This is the rear side wall of the low-voltage cable box on a flameproof transformer, and a pilot cable enters through it by an M25 x 1.5 gland. With the end cover's outer face and the box's mid-height as datum, the lid flange begins 316 mm out; the top plate's upper face is 200 mm up; the floor's underside slopes at 20°, from 315 mm down at the cover to 200 mm down at the flange; and a wire conduit 20 mm square lies on the wall's inner face, centred 180 mm down, from 87 to 217 mm out. The gland sits 102 mm out and 215 mm down, and its thread must engage over at least 8 mm; the box is water tested at 10 bar and works in damp, dusty air, with 200 built a year.

A flat wall is simple to weld to four neighbours, so thickness has to deal with the pressure. The part is cut from 15 mm S355 plate, and the gland hole is tapped.

- **Thickness:** a strip 316 mm long, held at cover and flange, sees 1 MPa x 316² / (2 x 15²) = 222 MPa. In 12 mm plate it would be 347 MPa, right at the yield point.
- **Outline:** two upright edges meet cover and flange, and the upper one is level with the top plate. The lower edge slopes at 20° and ends level with the floor's underside, so the floor butts against the wall's inner face along its whole length.
- **Gland hole:** the M25 thread runs through the full 15 mm, nearly twice the engagement asked for, with no boss to weld on. The hole passes about 12 mm below the conduit and some 30 mm above the floor, so the wires can come in and turn.

The model, in CadQuery:

```python
"""Gland side."""

from math import radians, tan
import cadquery as cq

SHELL_HALF = 1045
FLANGE_T = 47
COVER_T = 36
COVER_X = SHELL_HALF + FLANGE_T + COVER_T  # outer face
BOX_Z, BOX_SLOPE = 930, 20
BOX_L = 316
BOX_H = 400
BOX_T = 15
GLAND_X = 1230
GLAND_Z = 715
GLAND_D = 25

BOX_DROP = BOX_L * tan(radians(BOX_SLOPE))
GLAND_SPOT = (GLAND_X - COVER_X, GLAND_Z - BOX_Z)

result = (
    cq.Workplane("XZ")
    .polyline([(0, -BOX_H / 2 - BOX_DROP), (BOX_L, -BOX_H / 2), (BOX_L, BOX_H / 2), (0, BOX_H / 2)])
    .close()
    .pushPoints([GLAND_SPOT])
    .circle(GLAND_D / 2)
    .extrude(BOX_T / 2, both=True)
)
```
